Above each air damper in a containerised generator set there is a gap 127 mm high between the damper's top edge and the underside of the roof sheet, and this part closes it between two side strips 2,540 mm apart, to help a shut damper keep the room warm. It lies against the damper's room-side face. The side strips end 100 mm below the roof sheet, level with the underside of the roof's side rails, which stand 2,800 mm apart. The set must still roll out through one of the ends, and its radiator then passes 177 mm below the roof sheet; gusts reach 0.5 kN/m², and 80 pieces a year are wanted.

The part must reach at least 127 mm down from the roof and stay above the radiator's path at 177 mm. A flat bar 150 mm wide fits between the two: it laps the damper by 23 mm and leaves 27 mm over the passing radiator. A 180 mm bar would hang 3 mm into that path.

Flat bar in S235 needs only sawing, and its edge can be welded to the steel roof sheet. There are no holes, as the lower edge simply lies against the damper.

A bar 2,540 mm long, the distance between the side strips, wouldn't close the whole gap. Over each strip it would leave an opening (2,800 − 2,540) / 2 = 130 mm wide and 100 mm high, through which cold air gets past the shut damper. So the bar is 2,800 mm long and reaches from rail to rail, and a corner 130 mm long and 150 − 100 = 50 mm high is sawn out of each lower end to make room for the strip. As its ends lie over the strips, it is set in from above, before the roof sheet goes on.

Strength doesn't set the thickness of 5 mm. A gust on the 127 mm gap bends each millimetre of length at the roof with 0.0005 × 127² / 2 = 4 Nmm, which is about 1 MPa.

The part in build123d (millimetres):

```python
"""Head closure."""

from functools import cache
from build123d import *

WIDTH = 3000
HALF = WIDTH / 2
RAIL = (100, 100, 5)
MID_POST = (160, 80, 5)
CLOSURE_Y, CLOSURE_T, HEAD_CLOSURE_H = (1270, HALF - MID_POST[1]), 5, 150
Z = Vector(0, 0, 1)
UP = (Align.CENTER, Align.CENTER, Align.MIN)
CUT = Mode.SUBTRACT


def block(xs, ys, zs, mode=Mode.ADD):
    """A box between two bounds on each axis; one number is a size about zero."""
    spans = [s if isinstance(s, tuple) else (-s / 2, s / 2) for s in (xs, ys, zs)]
    with Locations(tuple(sum(s) / 2 for s in spans)):
        Box(*(abs(b - a) for a, b in spans), mode=mode)


def rods(points, way, d, length, mode=Mode.ADD):
    """A cylinder from each point along way."""
    with Locations(*(Plane(p, z_dir=way).location for p in points)):
        Cylinder(d / 2, length, align=UP, mode=mode)


def holes(points, way, d, depth):
    rods(points, way, d, depth, CUT)


def plate(xs, ys, zs, points=(), way=Z, d=0):
    """A flat piece, with holes of one size through it."""
    with BuildPart() as part:
        block(xs, ys, zs)
        if points:
            holes([Vector(p) - way * 100 for p in points], way, d, 200)
    return part.part


@cache
def make_head_closure():
    """It reaches from rail to rail; its lower corners are cut out for the side strips, which end level with the rails' underside."""
    end = HALF - RAIL[0]
    with BuildPart() as part:
        add(plate(CLOSURE_T, 2 * end, (-HEAD_CLOSURE_H, 0)))
        for side in (-1, 1):
            block(CLOSURE_T, (side * CLOSURE_Y[0], side * end), (-HEAD_CLOSURE_H, -RAIL[1]), CUT)
    return part.part


result = make_head_closure()
```
